At the outer end of a motor's brush guide, current must pass from the brush's copper braid, 0.9 mm thick, to the guide: 3.6 A continuous, 17 A at peak. The guide is a brass tube, 10 × 4 mm inside and 12 × 6 mm outside, and a screw plug with a 13 mm nose presses this part on its end, turning as it does so; the plug's thread engages over the last 4 mm of travel. A spring of 3.7 mm outside diameter pushes out against the part from inside the tube, brushes are changed in the field, and the yearly need is 12,000.

The plug turns while it clamps, and a braid that turned with it would twist. So the part needs a flat contact and something that stops it turning. One stamping in 0.5 mm brass C260 gives both.

A strip 12 mm long and 2.7 mm wide lies across the tube's narrow way and rests on both 1 mm walls. Two tabs, 3.5 mm wide, are bent down into the 4 mm slot and hold the part square. They are 5.5 mm long, so they are already 1.5 mm inside when the plug's thread first bites. Their ends taper to find the slot by feel.

The tabs stand 4.2 mm apart, which also centres the 3.7 mm spring. The braid goes through a 1.1 mm hole and is soldered. Tumbling takes off the burrs.

The part in FreeCAD (millimetres):

```python
"""Brush terminal. Lies across the sleeve's end; two pointed tabs enter it before the plug's thread bites, seat the spring and keep the braid from twisting."""

import FreeCAD as App
import Part
from FreeCAD import Vector

BRUSH_PLAY = 0.1
BRAID_D = 0.9  # 0.5 mm2
TERMINAL_T, TERMINAL_L, TAB_GAP, TAB_W, TAB_L, TAB_TAPER = 0.5, 12, 4.2, 3.5, 5.5, 1.2


def rounded_block(width, top, radius):
    """Block from the tabs' tips up to top, its two upper edges along Y rounded."""
    block = Part.makeBox(width, TAB_W, TAB_L + top, Vector(-width / 2, -TAB_W / 2, -TAB_L))
    edges = [e for e in block.Edges
             if e.CenterOfMass.z > top - 0.01 and abs(e.CenterOfMass.x) > 0.01]
    return block.makeFillet(radius, edges)


channel = rounded_block(TAB_GAP + 2 * TERMINAL_T, TERMINAL_T, 2 * TERMINAL_T)
channel = channel.cut(rounded_block(TAB_GAP, 0, TERMINAL_T))
tips = [e for e in channel.Edges
        if e.CenterOfMass.z < -TAB_L + 0.01 and abs(e.CenterOfMass.y) > 0.01]
terminal = channel.makeChamfer(TAB_TAPER, tips)

strip_w = TAB_GAP - 3 * TERMINAL_T
strip = Part.makeBox(strip_w, TERMINAL_L, TERMINAL_T, Vector(-strip_w / 2, -TERMINAL_L / 2, 0))
corners = [e for e in strip.Edges if abs(e.CenterOfMass.z - TERMINAL_T / 2) < 0.01]
strip = strip.makeFillet(TERMINAL_T, corners)
terminal = terminal.fuse(strip)

hole = Part.makeCylinder((BRAID_D + 2 * BRUSH_PLAY) / 2, 3 * TERMINAL_T, Vector(0, 0, -TERMINAL_T))
terminal = terminal.cut(hole).removeSplitter()

result = terminal
Part.show(result)
```
